- Holds two 3 mm thick side plates of a small racing quadcopter exactly 19 mm apart; the width is set by the camera between them.
- An M2 x 6 screw comes through each plate from outside, so 3 mm of it is left for this part.
- The fitter holds the part in the fingers while driving the screws.
- On one of the three, a cable tie holds a 1.8 mm aerial cable and must not slide along.
- Loads: crash knocks on the plates, and rotor vibration.
- Every gram counts, and the part is in plain view.
- Needed: 6,000 a year.

Two faces 19 mm apart and a thread at each end make this a lathe part. Aluminium 6061-T6 bar keeps it light, takes an M2 thread and can be anodised for looks.

The diameter is 5 mm, which leaves 1.5 mm of wall round the thread. Each thread is 4.5 mm deep: the screw uses 3 mm and can't bottom before it clamps the plate. A 1.6 mm bore runs right through, serves as the tapping hole for both ends and saves a little mass.

The surface is knurled 0.15 mm deep almost from end to end. It gives the fingers a hold on a round part without spanner flats, and gives the tie something to bite on. The end edges have a 0.2 mm chamfer.

The model, in CadQuery:

```python
"""Standoff. Knurled from end to end, and tapped M2 at both."""

import cadquery as cq

M2 = 2
CAGE_W = 19  # inside: the micro camera standard
STANDOFF_D, STANDOFF_EDGE, STANDOFF_THREAD, STANDOFF_BORE = 5, 0.2, 4.5, 1.6
KNURL_PITS, KNURL_RINGS, KNURL_PITCH, KNURL_PIT, KNURL_DEPTH = 9, 23, 0.75, (1.3, 1.3), 0.15  # each ring of pits is turned half a pit from the last

along, across = KNURL_PIT
rim = [
    cq.Vector(STANDOFF_D / 2, y, z)
    for y, z in [(across / 2, 0), (0, along / 2), (-across / 2, 0), (0, -along / 2)]
]
tip = cq.Vector(STANDOFF_D / 2 - KNURL_DEPTH, 0, 0)
outlines = [rim] + [[rim[(i + 1) % 4], rim[i], tip] for i in range(4)]
pit = cq.Solid.makeSolid(
    cq.Shell.makeShell(
        [cq.Face.makeFromWires(cq.Wire.makePolygon(points, close=True)) for points in outlines]
    )
)
rings = [
    cq.Location((0, 0, CAGE_W / 2 + (k - KNURL_RINGS // 2) * KNURL_PITCH), (0, 0, 1), k * 180 / KNURL_PITS)
    for k in range(KNURL_RINGS)
]
knurl = cq.Compound.makeCompound(
    [
        pit.moved(ring * cq.Location((0, 0, 0), (0, 0, 1), i * 360 / KNURL_PITS))
        for ring in rings
        for i in range(KNURL_PITS)
    ]
)

standoff = (
    cq.Workplane("XY")
    .circle(STANDOFF_D / 2)
    .extrude(CAGE_W)
    .edges("%CIRCLE")
    .chamfer(STANDOFF_EDGE)
    .cut(knurl)
    .cut(cq.Workplane("XY").circle(STANDOFF_BORE / 2).extrude(CAGE_W))
)
for z in (0, CAGE_W - STANDOFF_THREAD):
    standoff = standoff.cut(cq.Workplane("XY", origin=(0, 0, z)).circle(M2 / 2).extrude(STANDOFF_THREAD))

result = standoff
```
